This part ties the lower tip of the left shoulder pad to the waist belt of a back-assist suit. An elastic pulls the pad up and back over the shoulder, with 70 N at most, and the pad must not follow it.

Take the bar of the ladder lock on the pad's tip as the datum. The lock has a 6 mm bar, a slot 21.5 mm wide and a gap of 2.25 mm behind the bar. The belt's upper edge lies about 105 mm away along the line of pull. The belt is a sandwich of lining, foam and outer cloth with a bound edge, and the part may be sewn to its inner side, against the wearer's clothes.

Wearers set the length at the lock and need 30 mm either way. It must not come out of the lock by accident. Expect sweat and a 40 °C wash. We need 2,000 a year.

The pad has to stay put, so this is plain polyester webbing with no stretch in it. Stock 20 mm webbing, 1.2 mm thick, suits the 21.5 mm slot, and 70 N over 20 × 1.2 mm is only 2.9 MPa. It comes woven to width, so a hot blade cuts it to length and seals the ends.

From the lock's bar it runs 150 mm. The last 45 or so lie flat inside the belt, more than twice the width, which leaves room for several rows of stitches. At the other end it wraps the bar and comes back as a tail, folded 80 mm from the bar. That lets out some 60 mm, twice what is asked.

The tail's end is folded over twice into a hem 15 mm long, and sewn down flat. Folded once, it would be 2 × 1.2 = 2.4 mm thick against the 2.25 mm gap, and soft webbing can squeeze through by those 0.15 mm, so the strap could slip out of its lock. Folded twice, it is 3 × 1.2 = 3.6 mm thick, 1.35 mm more than the gap, and can't pass. In all, about 278 mm of webbing is cut.

The part in build123d (millimetres):

```python
"""Left underarm strap, drawn in place on the worn suit: z is up, the wearer faces -y and the wearer's left is +x.
The brief's datum, the lock's 6 mm bar, lies near (139, -17, 501)."""

import math
from collections import Counter
from functools import cache
from build123d import *

LINING = 0.5
FACE = 1
PAD_FOAM = 3
BELT_FOAM = 2
WEBBING = 1.2
ELASTIC = 1.5
BINDING = 0.5
BINDING_BEAD = 1.6
NARROW_BAND = 20
PLY = WEBBING + 0.1  # a hem's three plies, 3.6 when sewn flat, can't pass the 2.25 behind a ladder bar
PAD_OUT, PAD_IN = PAD_FOAM / 2 + FACE, -PAD_FOAM / 2 - LINING
BELT_OUT, BELT_IN = BELT_FOAM / 2 + FACE, -BELT_FOAM / 2 - LINING
OVERLAP = BELT_OUT - BELT_IN + 2 * BINDING
WAIST_Z, LOIN_Y = 365, 90
LOIN = (0, LOIN_Y, WAIST_Z, 180, 0)
FLANK = (133, 10, WAIST_Z, 90, 6, 44)
DIAGONAL = 20
PULLEY_THICK = 4
GUIDE_THICK = 3
ANCHOR_PATCH = (0, -20, 0, 145, 25)  # a patch on the suit's thigh cuff, which this strap doesn't use
WAIST_STRAND_Y = LOIN_Y + BELT_OUT + WEBBING / 2
RISING_STRAND_Y = WAIST_STRAND_Y + WEBBING + GUIDE_THICK
PULLEY_Y = RISING_STRAND_Y + (WEBBING + PULLEY_THICK) / 2
FALLING_STRAND_Y = PULLEY_Y + (WEBBING + PULLEY_THICK) / 2
BACK = (0, FALLING_STRAND_Y - WEBBING / 2 - ELASTIC - PAD_OUT, 600, 180, 0, 120)
UPPER_BACK = (110, 88, 712, 180, 22, 120)
SHOULDER = (130, 40, 749, 90, 82, 26)
COLLARBONE = (135, -22, 701, 30, 40, 40)
BREASTBONE = (130, -55, 648, 43, 17, 40)
BREAST = (136, -52, 612, 49, 0, 40)
RIBS = (135, -37, 545, 50, -12, 150)
TIP_LOOP = (325, 84, 42, 40, NARROW_BAND)  # the loop that holds the ladder lock on the pad's tip: u, v, heading, length of a leg, width
LADDER_BAR = 6
LADDER_WRAP = 60
LADDER_NOSE = 1.4
LOCK_BAR = 14
UNDERARM_FOLD = (20, 30, 10, 35)  # run, angle, radius, skew
UNDERARM_LENGTH = 150  # from the ladder bar to the strap's end inside the belt
UNDERARM_TAIL, UNDERARM_HEM, UNDERARM_HANG = 80, 15, (42, 16, 10)  # where the tail hangs off the strap: run, angle, radius
CUFF_Z = 58
CUFF_SIZE = 78
CUFF_CONE = 3
CUFF_FRONT_RADIUS, CUFF_BACK_RADIUS = 70, 35
LEFT_FLAP_TURN = 56
CLOTH = 1


def flipped(v):
    return Vector(-v.X, v.Y, v.Z)


def with_radius(row, radius):
    return (*row[:5], radius)


def panel(row, h=0, heading=0):
    """The plane of a panel, h above it. Its x runs level to the right, as seen from outside, or is turned up from there."""
    x, y, z, turn, tilt = row[:5]
    return Plane(Pos(x, y, z) * Rot(0, 0, turn) * Rot(90 - tilt, 0, 0) * Rot(0, 0, heading)).offset(h)


def shifted(plane, u=0, v=0, h=0, heading=0):
    return Plane(plane.location * Pos(u, v, h) * Rot(0, 0, heading))


class Drape:
    """The way of a flat pattern over the body: flat panels with rolled bends between them.
    A pattern is drawn in u (along) and v (across); h is the height over the way."""

    def __init__(self, plane, rolls=()):
        self.panels, self.rolls, self.bends = [plane], [], []
        for axis, angle in rolls:
            self.roll(axis, angle)

    def roll(self, axis, angle):
        """Bends the cloth round an axis that is parallel to its last panel."""
        last = self.panels[-1]
        centre = last.to_local_coords(axis.position)
        along = last.to_local_coords(axis.position + axis.direction) - centre
        ahead = Vector(-along.Y, along.X) * math.copysign(1, centre.Z)
        width = abs(centre.Z) * math.radians(angle)
        origin = axis.position + (last.from_local_coords(-ahead * width) - axis.position).rotate(axis, angle)
        self.panels.append(Plane(origin, last.x_dir.rotate(axis, angle), last.z_dir.rotate(axis, angle)))
        self.rolls.append((axis, angle))
        self.bends.append((Vector(centre.X, centre.Y), ahead, width, centre.Z))
        return self

    def onto(self, row, h=0):
        """Bends it onto a panel of the body, h above that; a negative radius is hollow."""
        last, target = self.panels[-1], panel(row)
        along = last.z_dir.cross(target.z_dir)
        slide = target.z_dir.cross(along)
        foot = target.origin - target.z_dir * row[5]
        centre = foot - slide * (((foot - last.origin).dot(last.z_dir) + row[5] + h) / slide.dot(last.z_dir))
        return self.roll(Axis(centre, along), last.z_dir.get_angle(target.z_dir))

    def crease(self, frame, angle, radius):
        """Bends it from the y axis of a frame on its last panel, away from the frame's z; a negative radius, toward it."""
        return self.roll(Axis(frame.offset(-radius).origin, frame.y_dir * math.copysign(1, radius)), angle)

    def fold(self, run, angle, radius, skew=0):
        """Goes on along u past the last bend, and bends there."""
        return self.crease(shifted(self.panels[-1], self.end() + run, heading=skew), angle, radius)

    def doubled(self, frame, bar, wrap, nose):
        """Leads webbing, which comes along -x of the frame, round a bar over its origin and back on top of itself."""
        radius, hollow = (bar + WEBBING) / 2, nose + WEBBING / 2
        self.roll(Axis(frame.offset(radius).origin, frame.y_dir), 180 + wrap)
        return self.roll(Axis(frame.from_local_coords((nose_place(bar, wrap, nose), 0, PLY + hollow)), -frame.y_dir), wrap)

    def end(self):
        """Where the line v = 0 leaves the last bend."""
        if not self.bends:
            return 0
        start, ahead, width, _ = self.bends[-1]
        return (start.dot(ahead) + width) / ahead.X

    def spot(self, point):
        """The u and v of a point on the last panel."""
        return tuple(self.panels[-1].to_local_coords(point))[:2]

    def raised(self, h):
        return Drape(self.panels[0].offset(h), self.rolls)

    def reversed(self):
        return Drape(self.panels[-1], [(axis.reverse(), angle) for axis, angle in self.rolls[::-1]])

    def mirrored(self):
        first = self.panels[0]
        rolls = [(Axis(flipped(axis.position), -flipped(axis.direction)), angle) for axis, angle in self.rolls]
        return Drape(Plane(flipped(first.origin), flipped(first.x_dir), flipped(first.z_dir)), rolls)

    def stretched(self, u, v, h):
        """Where u, v lies in the pattern of the layer h higher."""
        spot = moved = Vector(u, v)
        for start, ahead, width, radius in self.bends:
            if (run := (spot - start).dot(ahead)) <= 0:
                break
            moved -= ahead * (min(run, width) * h / radius)
        return moved.X, moved.Y

    def at(self, u, v, h=0):
        spot = Vector(u, v)
        for plane, (axis, _), (start, ahead, width, radius) in zip(self.panels, self.rolls, self.bends):
            run = max((spot - start).dot(ahead), 0)
            if run < width:
                arm = plane.from_local_coords(spot - ahead * run + Vector(0, 0, h)) - axis.position
                return axis.position + arm.rotate(axis, math.degrees(run / abs(radius)))
        return self.panels[-1].from_local_coords((u, v, h))

    def tangents(self, h):
        """Point and normal of the planes that touch it, h above it, on each panel and at each quarter of a bend."""
        for plane, (axis, angle) in zip(self.raised(h).panels, [*self.rolls, (Axis.Z, 0)]):
            for turn in sorted({angle * k / 4 for k in range(4)}):
                yield axis.position + (plane.origin - axis.position).rotate(axis, turn), plane.z_dir.rotate(axis, turn)

    def parts(self, pattern):
        """The pattern cut up where bends begin and end: panels have even numbers, bends odd ones."""
        out, rest = [], pattern.faces()
        lines = [Plane(start + ahead * run, z_dir=ahead) for start, ahead, width, _ in self.bends for run in (0, width)]
        for k, line in enumerate(lines):
            faces = [f for face in rest for f in Compound(face.split(line, Keep.ALL)).faces()]
            rest = [f for f in faces if line.to_local_coords(f.center()).Z > 0]
            out += [(k, f) for f in faces if f not in rest]
        return out + [(len(lines), f) for f in rest]

    def seam(self, k, edge, h, out=0):
        """An edge of the pattern as it lies on the body, moved out to its right."""
        spots = [edge @ t + (edge % t).cross(Vector(0, 0, out)) for t in ((1 - math.cos(math.pi * i / 24)) / 2 for i in range(25))]
        spots = [self.at(p.X, p.Y, h) for p in spots]
        if k % 2 == 0 and edge.geom_type == GeomType.CIRCLE:
            return Edge.make_three_point_arc(*spots[::12])
        if k % 2 == 0 or ((spots[0] + spots[-1]) / 2 - spots[12]).length < 1e-7:
            return Edge.make_line(spots[0], spots[-1])
        return Edge.make_spline(spots)

    def skin(self, parts, h):
        for k, face in parts:
            if k % 2 == 0:
                yield self.panels[k // 2].offset(h) * face
                continue
            (axis, angle), (start, ahead, _, _) = self.rolls[k // 2], self.bends[k // 2]
            across = Vector(-ahead.Y, ahead.X)
            middle = start + across * (face.center() - start).dot(across) + Vector(0, 0, h)
            ruling = self.panels[k // 2] * Edge.make_line(middle - across * 300, middle + across * 300)
            roller = Face.revolve(ruling.rotate(axis, -10), angle + 20, axis)
            outer, *holes = [Wire([self.seam(k, edge, h) for edge in wire.edges()]) for wire in (face.outer_wire(), *face.inner_wires())]
            patch = (roller - roller.make_holes([outer])).face()
            yield patch.make_holes(holes) if holes else patch

    def edges(self, parts):
        """The cut edges: those that no two parts share."""
        middle = lambda edge: tuple(round(c, 3) for c in edge @ 0.5)
        count = Counter(middle(edge) for _, face in parts for edge in face.edges())
        return [(k, face, edge) for k, face in parts for edge in face.edges() if count[middle(edge)] == 1]

    def wall(self, parts, low, high):
        for k, _, edge in self.edges(parts):
            if k % 2 == 0:
                yield self.panels[k // 2].offset(low) * Face.extrude(edge, (0, 0, high - low))
            else:
                yield Face.make_surface_from_curves(self.seam(k, edge, low), self.seam(k, edge, high))

    def bead(self, parts, low, high):
        """The fold of a binding tape round the cut edges."""
        for k, face, edge in self.edges(parts):
            right = -1 if face.is_inside(edge @ 0.5 + (edge % 0.5).cross(Vector(0, 0, 0.01))) else 1
            turns = [math.pi * i / 5 for i in range(6)]
            lines = [self.seam(k, edge, (low + high) / 2 + (high - low) / 2 * math.cos(t), right * BINDING_BEAD * math.sin(t)) for t in turns]
            yield from (Face.make_surface_from_curves(a, b) for a, b in zip(lines, lines[1:]))


def nose_place(bar, wrap, nose):
    """How far behind a bar doubled webbing closes again."""
    radius, hollow = (bar + WEBBING) / 2, nose + WEBBING / 2
    return (radius + hollow - (PLY + hollow - radius) * math.cos(math.radians(wrap))) / math.sin(math.radians(wrap))


def band(start, end, width):
    """A length of woven band, with square ends."""
    with BuildSketch() as pattern:
        with Locations(((start + end) / 2, 0)):
            Rectangle(abs(end - start), width)
    return pattern.sketch


def furrows(lines, width):
    with BuildSketch() as pattern:
        for a, b in ((Vector(a), Vector(b)) for a, b in lines):
            with Locations((a + b) / 2):
                Rectangle((b - a).length + width / 2, width, rotation=math.degrees(math.atan2(b.Y - a.Y, b.X - a.X)))
    return pattern.sketch


def cloth(way, pattern, thickness, lines=(), width=0, depth=0):
    """A piece that is cut flat to its pattern, and whose middle layer goes that way. The lines are furrows that its cloth is woven with."""
    parts, half = way.parts(pattern), thickness / 2
    lands, floors = (way.parts(pattern - furrows(lines, width)), way.parts(furrows(lines, width))) if lines else (parts, [])
    with BuildPart() as piece:
        add(Solid(Shell([
            *way.skin(parts, -half), *way.wall(parts, -half, half), *way.skin(lands, half),
            *way.wall(floors, half - depth, half), *way.skin(floors, half - depth)])))
    piece.part.way, piece.part.pattern, piece.part.thickness, piece.part.relief = way, pattern, thickness, (lines, width, depth)
    return piece.part


def laid_band(way, place, low, thickness):
    """A length of band that lies on a way at (u, v, heading, length, width), with its underside at the height low."""
    (u, v, heading, length, width), h = place, low + thickness / 2
    start = shifted(way.panels[0], *way.stretched(u, v, h), h, heading)
    return cloth(Drape(start, way.rolls), band(-length / 2, length / 2, width), thickness)


def hemmed(way, u, length, side):
    """Folds a strap's end over twice at u, onto its last panel's upper side (1) or underside (-1), with the cut end tucked in.
    Gives the u at which it then ends."""
    last, onward = way.panels[-1], math.copysign(1, way.bends[-1][1].X)
    fold = Plane(last.from_local_coords((u, 0)), last.x_dir * -onward, last.z_dir * side)
    way.roll(Axis(fold.offset(PLY).origin, fold.y_dir), 180)
    way.roll(Axis(fold.from_local_coords((length - PLY, 0, 1.5 * PLY)), fold.y_dir), 180)
    return way.spot(fold.origin)[0]


@cache
def pad_way():
    way = Drape(panel(UPPER_BACK, heading=90 + DIAGONAL)).onto(BACK).reversed()
    for row in (SHOULDER, COLLARBONE, BREASTBONE, BREAST, RIBS):
        way.onto(row)
    return way


def lock_frame():
    """On the ladder lock's top bar, with x along the underarm strap."""
    u, v, heading = TIP_LOOP[:3]
    return shifted(pad_way().panels[-1], u, v, (PAD_OUT + PAD_IN) / 2, heading)


@cache
def underarm_way():
    """From the ladder bar to the inside of the waist belt."""
    way = Drape(shifted(lock_frame(), LOCK_BAR, h=-(LADDER_BAR + WEBBING) / 2)).fold(*UNDERARM_FOLD)
    return way.onto(with_radius(FLANK, -UNDERARM_FOLD[2]), BELT_IN - WEBBING / 2).onto(with_radius(LOIN, FLANK[5]), BELT_IN - WEBBING / 2)


@cache
def make_left_underarm_strap():
    """Webbing, so that the pad stays put against the upper elastic."""
    lead = underarm_way()
    way = lead.reversed().doubled(lead.panels[0], LADDER_BAR, LADDER_WRAP, LADDER_NOSE)
    run, angle, radius = UNDERARM_HANG
    hang = way.roll(*lead.rolls[0]).spot(lead.at(run, 0))[0]
    way.crease(shifted(way.panels[-1], hang, heading=180), angle, radius)
    end = hemmed(way, hang + run - UNDERARM_TAIL, UNDERARM_HEM, -1)
    return cloth(way, band(end, UNDERARM_LENGTH, NARROW_BAND), WEBBING)


def make_anchor_patch():
    return laid_band(cuff_way(LEFT_FLAP_TURN), ANCHOR_PATCH, BELT_OUT + BINDING + ELASTIC, WEBBING)


def cuff_row(turn, radius, x=0):
    return (*Vector(0, -CUFF_SIZE, CUFF_Z).rotate(Axis.Z, turn) + Vector(x, 0, 0), turn, -CUFF_CONE, radius)


@cache
def cuff_way(flap_turn):
    """From the under end in front, round the outside and the back, to the flap, whose tip stands off."""
    under = Drape(panel(cuff_row(180, 0))).onto(cuff_row(90, CUFF_BACK_RADIUS)).onto(cuff_row(0, CUFF_FRONT_RADIUS)).onto(cuff_row(-90, CUFF_FRONT_RADIUS))
    way = under.reversed().onto(cuff_row(-90, CUFF_BACK_RADIUS)).onto(cuff_row(0, CUFF_FRONT_RADIUS - OVERLAP), OVERLAP)
    return way.roll(under.rolls[1][0].reverse(), flap_turn)


def lofted(sections):
    return Solid.make_loft([Wire([Edge.make_spline(points, periodic=True, parameters=list(range(len(points) + 1)))]) for points in sections], ruled=True)


def hollow(sections, shut=()):
    """A skin through sections; shut names the ends, 0 or -1, that are closed."""
    room = []
    for i, points in enumerate(sections):
        below, above = sections[max(i - 1, 0)], sections[min(i + 1, len(sections) - 1)]
        up = (points[len(points) // 4] - points[0]).cross(points[len(points) // 2] - points[0]).normalized()
        lift = up * CLOTH * ((i == 0 and 0 in shut) - (i == len(sections) - 1 and -1 in shut))
        room.append([])
        for k, point in enumerate(points):
            inward = up.cross(points[(k + 1) % len(points)] - points[k - 1]).normalized()
            rise = above[k] - below[k]
            lean = rise.dot(inward) / rise.dot(up)
            room[-1].append(point + inward * (CLOTH * math.hypot(1, lean) + lean * lift.dot(up)) + lift)
    outer, inner = lofted(sections), lofted(room)
    ends = [solid.faces().filter_by(GeomType.PLANE).sort_by_distance(sum(sections[0], Vector()) / len(sections[0])) for solid in (outer, inner)]
    faces = [face for solid in (outer, inner) for face in solid.faces().filter_by(GeomType.PLANE, reverse=True)]
    for end in (0, -1):
        faces += [ends[0][end], ends[1][end]] if end in shut else [Face(ends[0][end].outer_wire(), [ends[1][end].outer_wire()])]
    with BuildPart() as skin:
        add(Solid(Shell(faces)))
    return skin.part


patch = make_anchor_patch()

result = make_left_underarm_strap()
```
